This is the magnetic body of a 3 kW, four-pole induction motor's rotor. It turns inside a stator of 94 mm bore, 120 mm length and 36 slots, and holds an aluminium cage that is cast into it. The shaft's seat is 35.06 mm in diameter and 120 mm long, with a 38 mm shoulder at one end. It must pass on 20 N m at 1,420 rpm and 33 N m at starts, without touching the stator. The motor is closed and fan-cooled, and 3,000 are made yearly.

Alternating flux calls for thin insulated sheets, so the core is a stack of stamped M400-50A, as long as the stator. The outside is 93.3 mm, which leaves a gap of 0.35 mm: small enough to save magnetising current, large enough for bearing play and run-out.

There are 28 slots for the cage, a number that differs from the stator's 36. They are skewed by 10° over the length, which is one stator slot pitch, to smooth the torque. The slots are closed by bridges of 0.85 mm, so that molten aluminium can't run out to the surface. Between them the teeth are at least 4.6 mm wide.

The bore is a plain 35 mm. On the 35.06 mm seat the shrink fit holds far more than 33 N m, so a keyway isn't needed. Bore and outside are ground once the cage is cast.

CAD program (build123d, mm):

```python
"""Rotor core."""

from build123d import *

STATOR_BORE = 94
AIR_GAP = 0.35
ROTOR_BORE = 35
CORE_L = 120
BARS = 28
SKEW = 10
ROTOR_SLOT = (30.5, 45.8, 2.5, 4.6)
UP = (Align.CENTER, Align.CENTER, Align.MIN)


def slot_outline(inner, outer, inner_width, outer_width):
    """A round-ended slot on +x between two radii."""
    a, b = inner_width / 2, outer_width / 2
    with BuildSketch() as slot:
        with BuildLine():
            Line((inner + a, -a), (outer - b, -b))
            ThreePointArc((outer - b, -b), (outer, 0), (outer - b, b))
            Line((outer - b, b), (inner + a, a))
            ThreePointArc((inner + a, a), (inner, 0), (inner + a, -a))
        make_face()
    return slot.sketch


def rotor_bars():
    slot = slot_outline(*ROTOR_SLOT).face()
    with BuildPart() as bar:
        loft([slot, Pos(0, 0, CORE_L) * Rot(0, 0, SKEW) * slot], ruled=True)
    return [Rot(0, 0, 360 * k / BARS) * bar.part for k in range(BARS)]


stock = 0

with BuildPart() as core:
    Cylinder(STATOR_BORE / 2 - AIR_GAP + stock, CORE_L, align=UP)
    Hole(ROTOR_BORE / 2 - stock)
    add(rotor_bars(), mode=Mode.SUBTRACT)

result = core.part
```
